When a fitter re-zeroes the robot's waist, he turns it until a drilled dot on the turning frame faces a fixed pin. Your part holds that pin on the base.

Datum: the waist axis and the mounting plane, x forward, y left. The base offers a milled pad of about 112 × 52 mm with round ends, centred at x −60, y 305, z 118, with two M8 threads 56 mm apart along x; the cutter clears 124 × 60 mm there. The dot sits at z 305, 306 mm from the axis, at 102° from forward. The frame's skirt sweeps a radius of 310 mm from z 285 upward, and above z 382 the frame spreads out over the pad.

The pin is a 6 mm dowel, 32 mm long; its tip should come within 10 mm of the dot without touching. There is no working load, only the odd knock from a boot or tool. The place gets wet. We make 1,000 robots a year.

What counts is that the pin stays where it was set. I use 4.76 mm S235 sheet, laser-cut with a single 90° fold, stiff enough to take a knock.

The foot lies on the pad under two M8 screws in 9 mm holes. The blade rises just past the pad's outer edge, with its inner face at y = 335, which is 25 mm outside the skirt's sweep. It ends at about z 323, well under the spreading frame.

The pin goes through the blade 187 mm above the pad, level with the dot. With its outer end flush in the blade at y = 339.8, its tip is at y = 307.8, about 8.5 mm from the dot and 4 mm outside the skirt's sweep.

The pin's hole is reamed after folding. If it were cut in the flat, the fold's tolerance would shift its height. Powder coating keeps off rust.

The part in CadQuery (millimetres):

```python
"""Zero mark bracket. Its origin is the middle of the pad's face, at x -60, y 305, z 118 from the waist axis and the mounting plane; x is forward, y left, z up."""

import math
import cadquery as cq


def polar(radius, angle):
    return radius * math.cos(math.radians(angle)), radius * math.sin(math.radians(angle))


def belt(workplane, circles):
    """The outline that runs anticlockwise round circles (x, y, radius); radius 0 is a sharp corner."""
    pairs = list(zip(circles, [*circles[1:], circles[0]]))
    normals = [math.atan2(b[1] - a[1], b[0] - a[0]) - math.acos((a[2] - b[2]) / math.dist(a[:2], b[:2])) for a, b in pairs]

    def on(circle, angle):
        return circle[0] + circle[2] * math.cos(angle), circle[1] + circle[2] * math.sin(angle)

    outline = workplane.moveTo(*on(circles[0], normals[-1]))
    for k, (a, b) in enumerate(pairs):
        start, end = normals[k - 1], normals[k]
        if a[2]:
            turn = (end - start) % math.tau
            outline = outline.threePointArc(on(a, start + turn / 2), on(a, end))
        if k < len(pairs) - 1:
            outline = outline.lineTo(*on(b, end))
    return outline.close()


ZERO_PIN = (6, 32)
WAIST_ZERO_ANGLE = 102
WAIST_ZERO_Z = 305
BRACKET_PAD = (-60, 305, 118)
BRACKET_SCREWS = [(28, 0), (-28, 0)]

THICKNESS = 4.76
WIDTH = 120
FRONT_Y = -22
CORNER_RADIUS = 6
BEND_Y = 24
BEND_RADIUS = 6
K_FACTOR = 0.43

allowance = math.radians(90) * (BEND_RADIUS + K_FACTOR * THICKNESS)
outer_radius = BEND_RADIUS + THICKNESS
blade_y = BEND_Y + outer_radius  # the blade's outer face

# The pad
pad = (
    cq.Workplane("XY", origin=(0, FRONT_Y, 0))
    .box(WIDTH, BEND_Y - FRONT_Y, THICKNESS, centered=(True, False, False))
    .edges("|Z and <Y")
    .fillet(CORNER_RADIUS)
)
screw_holes = cq.Workplane("XY").pushPoints(BRACKET_SCREWS).circle(9 / 2).extrude(THICKNESS)
pad = pad.cut(screw_holes)

# The bend
s = math.sqrt(0.5)
bend = (
    cq.Workplane("YZ", origin=(-WIDTH / 2, 0, 0))
    .moveTo(BEND_Y, 0)
    .threePointArc((BEND_Y + outer_radius * s, outer_radius * (1 - s)), (blade_y, outer_radius))
    .lineTo(BEND_Y + BEND_RADIUS, outer_radius)
    .threePointArc((BEND_Y + BEND_RADIUS * s, outer_radius - BEND_RADIUS * s), (BEND_Y, THICKNESS))
    .close()
    .extrude(WIDTH)
)

# The blade, its outline as it lies in the flat
blade_start = BEND_Y + allowance
BLADE = [
    (-60, blade_start, 0),
    (60, blade_start, 0),
    (60, 50, 0),
    (22, 130, 0),
    (0, 225, 6),
    (-100, 212, 6),
    (-98, 175, 0),
    (-66, 150, 0),
    (-60, 50, 0),
]
blade = belt(
    cq.Workplane("XZ", origin=(0, blade_y, outer_radius - blade_start)), BLADE
).extrude(THICKNESS)

# The reamed hole for the zero pin
pin_x = polar(BRACKET_PAD[1] + blade_y - ZERO_PIN[1], WAIST_ZERO_ANGLE)[0] - BRACKET_PAD[0]
pin_z = WAIST_ZERO_Z - BRACKET_PAD[2]
pin_hole = (
    cq.Workplane("XZ", origin=(0, blade_y, 0))
    .moveTo(pin_x, pin_z)
    .circle(ZERO_PIN[0] / 2)
    .extrude(8)
)

result = pad.union(bend).union(blade).cut(pin_hole).clean()
```
